- Connects two ball links between a steering servo's horn and a steering crank, and so carries the steering force in push and pull.
- The ball centres are 71 mm apart when set.
- Each ball link has an M5 internal thread. Its shank ends 26 mm from the ball's centre, and 11 mm of thread is to be engaged.
- An M5 jam nut locks each link.
- The servo stalls at 3.4 N m on a 25 mm horn that swings 45° each way, so the force is at most 3.4 / (0.025 x cos 45°) = 192 N.
- Snow, meltwater and frost; the length is set at assembly.
- 50 a year.

The length follows from the links: 71 - 2 x (26 - 11) = 41 mm. That leaves 19 mm between the two shanks for the jam nuts and for adjustment.

The thread is M5, so plain 5 mm bar is the simplest start. The rod is sawn off, chamfered 0.5 mm at both ends and threaded, with no diameter to turn. At 192 N the thread's 14.2 mm² carries 14 MPa, so strength doesn't decide the material. Rust does, because a rusted thread can't be adjusted again. Stainless 303 resists meltwater and cuts a clean thread.

CAD program (FreeCAD, mm):

```python
"""Drag rod."""

import FreeCAD as App
import Part
from FreeCAD import Vector

LINK_HALF = 6
LINK_L = 26
LINK_THREAD = 11
POST_X = 107
POST_Y = 25
CRANK_Z = (88, 97)
SAVER_ARM = 29
SERVO_Y = 21
SERVO_SHAFT_X = 178
HORN = SERVO_Y - POST_Y + SAVER_ARM
LINK_Z = CRANK_Z[1] + LINK_HALF

DRAG_ENDS = Vector(SERVO_SHAFT_X, SERVO_Y - HORN, LINK_Z), Vector(POST_X, POST_Y - SAVER_ARM, LINK_Z)
ROD_L = (DRAG_ENDS[1] - DRAG_ENDS[0]).Length - 2 * (LINK_L - LINK_THREAD)


def make_link_rod(length):
    rod = Part.makeCylinder(5 / 2, length)
    rims = [e for e in rod.Edges if isinstance(e.Curve, Part.Circle)]
    return rod.makeChamfer(0.5, rims)


result = make_link_rod(ROD_L)
Part.show(result)
```
